We need a cover for the flat outer cheek of a robot's shoulder, to keep fingers off the drive. The same piece must fit both cheeks; 400 a year.

Datum: the joint's axis on the cheek's face, z up.
- The cheek has a radius of 56.5 mm about the axis, narrows to 98 mm at z = −58, and is about 100 mm wide at the bottom.
- M3 threads, 8 mm deep: (±50.3, 0) and (±39.5, −147).
- The cheek is pocketed within 44 mm of the centreline, from the axis down to z = −143.
- A fixed rim passes below at z = −153.75; stay 1 mm clear.
- One cheek has two belt pulleys, up to 32 mm across, standing 13 mm out at z = 0 and −109.5. The other has a 60 mm square motor end standing 7 mm out at z = −109.5.
- Nothing may stand more than 21 mm off the face.

Loads are hands leaning on it. Any tool for it must open in two halves, without slides. The robot around it is white.

At 400 a year and with a domed shape, this is an ABS moulding. The wall is 2.5 mm and the dome rises 18.5 mm, which leaves 16 mm inside at the middle, over the 13 mm pulleys. Over the lower pulley's rim it is 14.4 mm, so a leaning hand can press the cover in by 1.4 mm before it rubs; lean on the first mouldings there, with the drive off. The outline is symmetrical about the centreline, so one piece turned round fits either cheek.

The edge lies 1.5 to 2 mm inside the cheek's over most of its length, so a small casting error doesn't leave the cover overhanging. Round z = −35, where the cheek is 101 mm wide and the cover 100 mm, it is only 0.5 mm, and a larger error shows there as a lip. The bottom is cut straight at z = −152.25, 1.5 mm above the fixed rim, and closed by a wall with 1° of draft.

The screws sit in 6.2 mm slots that run out through the edge. The slots open in the direction of draw, so the tool needs no slides. Their seats are 2.5 mm thick, like the wall, and an M3 × 8 screw gets 5.5 mm of thread.

The gate enters a 1.5 mm rib inside the edge, at x = 41. That lies over the cheek's pocket, so its stub touches nothing.

The model, in build123d:

```python
"""Shoulder cover. The joint's axis is at x = 0, y = 320: y is the brief's z plus 320, and z is the height off the cheek's face."""

import math
from build123d import *

J2_HEIGHT = 320
SEAM_HEIGHT = 167
SEAM_GAP = 1.5
DRAFT = math.tan(math.radians(1))
DOME_FOOT = SEAM_HEIGHT + SEAM_GAP / 2
CHEEK_COVER = [(0, J2_HEIGHT, 55, 0), (-247, 250, -200, 0), (0, 150, 48.5, 0), (247, 250, -200, 0)]
COVER_WALL = 2.5
NOTCH_RUN = 14
SHOULDER_CROWN = [(0, 0), (0.6, 2.6), (3, 5), (8, 8.2), (15, 11.8), (23, 14.8), (31, 16.8), (38, 18), (44, 18.5)]
SHOULDER_SCREWS = [(-50.3, J2_HEIGHT), (50.3, J2_HEIGHT), (-39.5, 173), (39.5, 173)]
SHOULDER_SEAT = 2.5
COVER_RECESS = 6.2
COVER_BOSS = 7.6
GATE_RIB = 1.5
SHOULDER_GATE = (41, 250)
CLEARANCE = {2: 2.4, 2.5: 2.9, 3: 3.4, 4: 4.5, 5: 5.5, 6: 6.6}
ACROSS = {"X": Plane.YZ, "Y": Plane.XZ, "Z": Plane.XY}


def level(axis, at):
    """The plane square to an axis; its sketch has the other two coordinates, in their order."""
    return ACROSS[axis].offset(-at if axis == "Y" else at)


def holes(axis, spots, d, start, end, mode=Mode.SUBTRACT):
    if spots:
        with Locations(level(axis, (start + end) / 2)), Locations(*spots):
            Cylinder(d / 2, abs(end - start), mode=mode)


def outline(circles, grow=0):
    """The face that is wrapped round the circles, larger by grow."""
    ends = []
    for (x1, z1, r1, arc), (x2, z2, r2, _) in zip(circles, circles[1:] + circles[:1]):
        a, b = Vector(x1, z1), Vector(x2, z2)
        way, span = (b - a).normalized(), (b - a).length
        left = Vector(-way.Y, way.X)
        if arc:
            along = ((arc - r1) ** 2 - (arc - r2) ** 2 + span**2) / (2 * span)
            centre = a + way * along + left * math.copysign(math.sqrt((arc - r1) ** 2 - along**2), arc)
            leave, meet = (a - centre) / (arc - r1), (b - centre) / (arc - r2)
        else:
            leave = meet = way * ((r1 - r2) / span) - left * math.sqrt(1 - ((r1 - r2) / span) ** 2)
        ends += [(a + leave * (r1 + grow), leave, arc), (b + meet * (r2 + grow), meet, r2)]
    return Face(Wire([Edge.make_tangent_arc(p, Vector(-n.Y, n.X), q) if curved else Edge.make_line(p, q) for (p, n, curved), (q, _, _) in zip(ends, ends[1:] + ends[:1])]))


def crown(circles, levels, wall=0):
    """A domed cover on the plane z = 0, or with wall the room inside it."""
    faces = []
    for k, (inset, height) in enumerate(levels):
        (i0, h0), (i1, h1) = levels[max(k - 1, 0)], levels[min(k + 1, len(levels) - 1)]
        slope = math.atan2(i1 - i0, h1 - h0)
        faces.append(Pos(0, 0, height - wall * (math.sin(slope) if k else 1)) * outline(circles, -inset - wall * math.cos(slope)))
    return Solid.make_loft([f.outer_wire() for f in faces])


def notch(circles, spot, width, floor, top):
    """A drafted slot from a screw or a gate out through the cover's nearest edge."""
    way = (outline(circles).outer_wire().closest_points(Vector(spot))[0] - Vector(spot)).normalized()
    with BuildSketch(Plane((*spot, top), way, (0, 0, -1))) as slot, Locations((NOTCH_RUN / 2, 0)):
        SlotCenterToCenter(NOTCH_RUN, width + 2 * (top - floor) * DRAFT)
    extrude(slot.sketch, top - floor, taper=1, mode=Mode.SUBTRACT)


circles = CHEEK_COVER
levels = SHOULDER_CROWN
screws = SHOULDER_SCREWS
seat_height = SHOULDER_SEAT
gate = SHOULDER_GATE
foot = DOME_FOOT

height = levels[-1][1] + 1
with BuildPart() as shell:
    with BuildPart(mode=Mode.PRIVATE) as room:
        add(crown(circles, levels, COVER_WALL))
        if foot:
            split(bisect_by=Plane((0, foot + COVER_WALL, 0), z_dir=(0, 1, -DRAFT)))
            fillet([e for e in room.faces().sort_by(Axis.Y)[0].edges() if e.center().Z > 0], COVER_WALL / 2)
        for spot in screws:
            notch(circles, spot, COVER_BOSS + 0.6, -5, height)
        notch(circles, gate, GATE_RIB, -1, height)
    add(crown(circles, levels))
    if foot:
        split(bisect_by=Plane((0, foot, 0), z_dir=(0, 1, -DRAFT)))
    add(room.part, mode=Mode.SUBTRACT)
    for spot in screws:
        notch(circles, spot, COVER_RECESS, seat_height, height)
    holes("Z", screws, CLEARANCE[3], 0, seat_height)

result = shell.part
```
